Two side shafts in a robot's wrist each take a spur gear, 3,000 gears a year in all. Each gear meets a wheel of 32 teeth, module 2, 16 mm wide, at a centre distance of 64 mm. The wrist is slid on its dowels at assembly to set both meshes, so each gear's teeth need be thinned by only 0.01 mm for backlash.

The datum is the outer face of the shaft's bearing. On one shaft the mating teeth lie from 10 to 26 mm, on the other from 28 to 44 mm. Both shafts are alike: 20 mm across from 0 to 52 mm, then an M20 × 1 thread to 61 mm for a locknut 6 mm wide. A key 6 mm wide stands 2.5 mm proud from 3.5 to 48.5 mm.

A retainer plate with a 38 mm hole covers the bearing, and its screw heads reach 9 mm. The pocket round the gear is 71 mm across. The worse shaft carries 90 N·m at peak; the faster one turns at 370 rpm. Both run in oil.

The two tooth positions are mirror images about a plane 27 mm from the bearing. One gear 54 mm long, with hubs of 10 and 28 mm on either side of 16 mm of teeth, therefore serves both shafts when it is turned end for end.

The length also takes it 2 mm past the seat, so the locknut clamps it against the bearing. The short hub holds the teeth 1 mm clear of the retainer's screw heads. At 30 mm across, either hub passes through the plate's hole with 4 mm to spare.

It has 32 teeth and a tip diameter of 68 mm, which leaves 1.5 mm in the pocket. The tooth force is 90 / 0.032 = 2,810 N, or about 244 MPa at the root, so the gear is hobbed from 16MnCr5, case-hardened and ground. The key bears 9,000 N on 2.5 × 39 mm, or 92 MPa. Its keyway is broached right through.

The model, in CadQuery:

```python
"""Side gear."""

import math
import cadquery as cq

LEAD_IN = 0.5
KEYWAY = 6, 2.8  # DIN 6885: width, depth in the hub
MODULE, PRESSURE = 2, math.radians(20)  # all spur gears
BACKLASH = 0.01
WRIST_TEETH = 32

bore, hub = 20, 30
start, width, length = 10, 16, 54  # the teeth's start and width, the whole length


def involute(base, r):
    angle = math.acos(min(1, base / r))
    return math.tan(angle) - angle


def tooth_gap(module, pitch, backlash, width):
    """The gap on +x between two teeth of 20 degrees, on a pitch circle of that radius."""
    base, root, tip = pitch * math.cos(PRESSURE), pitch - 1.25 * module, pitch + 1.1 * module
    half = (module * math.pi / 2 + backlash) / 2 / pitch - involute(base, pitch)

    def spot(r, side):
        angle = side * (half + involute(base, r))
        return r * math.cos(angle), r * math.sin(angle)

    def flank(part, side):
        return spot(base + (tip - base) * part, side)

    return (
        cq.Workplane("XY")
        .moveTo(*spot(root, -1))
        .lineTo(*flank(0, -1))
        .threePointArc(flank(0.15, -1), flank(0.35, -1))
        .threePointArc(flank(0.65, -1), flank(1, -1))
        .lineTo(tip + 2, 0)
        .lineTo(*flank(1, 1))
        .threePointArc(flank(0.65, 1), flank(0.35, 1))
        .threePointArc(flank(0.15, 1), flank(0, 1))
        .lineTo(*spot(root, 1))
        .close()
        .extrude(width)
    )


# The turned blank, with a lead-in chamfer on each edge that stands out
r_bore, r_hub, r_tip = bore / 2, hub / 2, MODULE * (WRIST_TEETH + 2) / 2
end = start + width
blank = (
    cq.Workplane("XZ")
    .polyline([
        (r_hub - LEAD_IN, 0),
        (r_hub, LEAD_IN),
        (r_hub, start),
        (r_tip - LEAD_IN, start),
        (r_tip, start + LEAD_IN),
        (r_tip, end - LEAD_IN),
        (r_tip - LEAD_IN, end),
        (r_hub, end),
        (r_hub, length - LEAD_IN),
        (r_hub - LEAD_IN, length),
        (r_bore + LEAD_IN, length),
        (r_bore, length - LEAD_IN),
        (r_bore, LEAD_IN),
        (r_bore + LEAD_IN, 0),
    ])
    .close()
    .revolve(360, (0, 0, 0), (0, 1, 0))
)

# Hub keyway
key_width, key_depth = KEYWAY
keyway = cq.Workplane("XY").box(r_bore + key_depth, key_width, length, centered=(False, True, False))

# Spur teeth, one of them on +x
gap = tooth_gap(MODULE, MODULE * WRIST_TEETH / 2, BACKLASH, width).translate((0, 0, start)).val()
gaps = cq.Compound.makeCompound(
    [gap.rotate((0, 0, 0), (0, 0, 1), (k + 0.5) * 360 / WRIST_TEETH) for k in range(WRIST_TEETH)]
)

result = blank.cut(keyway).cut(gaps)
```
